- Base of the column that carries a robot's glass screen by one edge. Datum: column's middle, x toward the screen, in mm.
- An upright bar, 45 x 20, is welded on top at x = 4, y = -3.
- The frame below has M8 threads at x = -10.5, 50.5 and 72.5, y = ±72, and two fixed 8 mm dowels at x = 72.5, y = ±35.
- A cable socket stands on it, with M4 screws at x = 49.5, y = -54 and -6.
- Room: x from -23 to 87, y within ±91. The column above covers y within ±45.
- Loads: screen weight 234 N at x = 367, and a 50 N sideways push 1,107 above the frame.
- Two people lower the column, about 35 kg, onto the dowels.
- 200 a year.

The screen's weight tips the plate over its front edge: 234 x (367 - 83.5) = 66 N m. The two rear screws, 94 mm back from that edge, take about 350 N each, which is little for M8.

The edge then presses up with about 935 N, 57 mm ahead of the upright. Even if a strip only 20 mm wide carried it, 12 mm of S235 would see 53,300 / 480 = 111 N/mm². The push adds (55,400 / 159) x 80 / 1,080 = 26, against a yield of 235.

The plate is 106 x 174 mm, laser cut. It is drilled after the upright is welded on, so weld distortion doesn't shift the holes. Screw holes are 9 mm. Dowel holes are 8.2 mm, so the heavy column drops on easily and still stands within 0.1 mm at the dowels. It can also turn by 0.1 / 35, which is 0.2 mm at the column's middle and 0.8 mm at the screen's, so the screen is squared up before the screws are tightened. The socket's M4 threads are in the plate.

The model, in CadQuery:

```python
"""Foot plate."""

import cadquery as cq

LENGTH = 770
END = LENGTH / 2
CLEAR = {3: 3.4, 4: 4.5, 5: 5.5, 6: 6.6, 8: 9}  # ISO 273 medium
SIDES = (-1, 1)
COLUMN_W = 63
COLUMN_X = -END + COLUMN_W / 2
FOOT_X = (-376, -270)
FOOT_HALF = 87
FOOT_T = 12
FOOT_DOWEL_D = 8
DOWEL_SLIP = FOOT_DOWEL_D + 0.2
FOOT_BOLTS = [(x, s * 72) for x in (-364, -303, -281) for s in SIDES]  # a straight driver passes the column
FOOT_DOWELS = [(-281, s * 35) for s in SIDES]
COUPLER_AT = (-304, -30)
COUPLER_EARS = 24
COUPLER_SCREWS = [(COUPLER_AT[0], COUPLER_AT[1] + s * COUPLER_EARS) for s in SIDES]


def holes(body, points, d):
    """Round holes through the plate."""
    tools = cq.Workplane("XY").pushPoints(points).circle(d / 2).extrude(FOOT_T)
    return body.cut(tools)


plate = (
    cq.Workplane("XY")
    .center(sum(FOOT_X) / 2 - COLUMN_X, 0)
    .rect(FOOT_X[1] - FOOT_X[0], 2 * FOOT_HALF)
    .extrude(FOOT_T)
    .edges("|Z")
    .fillet(8)
)
plate = holes(plate, [(x - COLUMN_X, y) for x, y in FOOT_BOLTS], CLEAR[8])
plate = holes(plate, [(x - COLUMN_X, y) for x, y in FOOT_DOWELS], DOWEL_SLIP)
plate = holes(plate, [(x - COLUMN_X, y) for x, y in COUPLER_SCREWS], 4)

result = plate
```
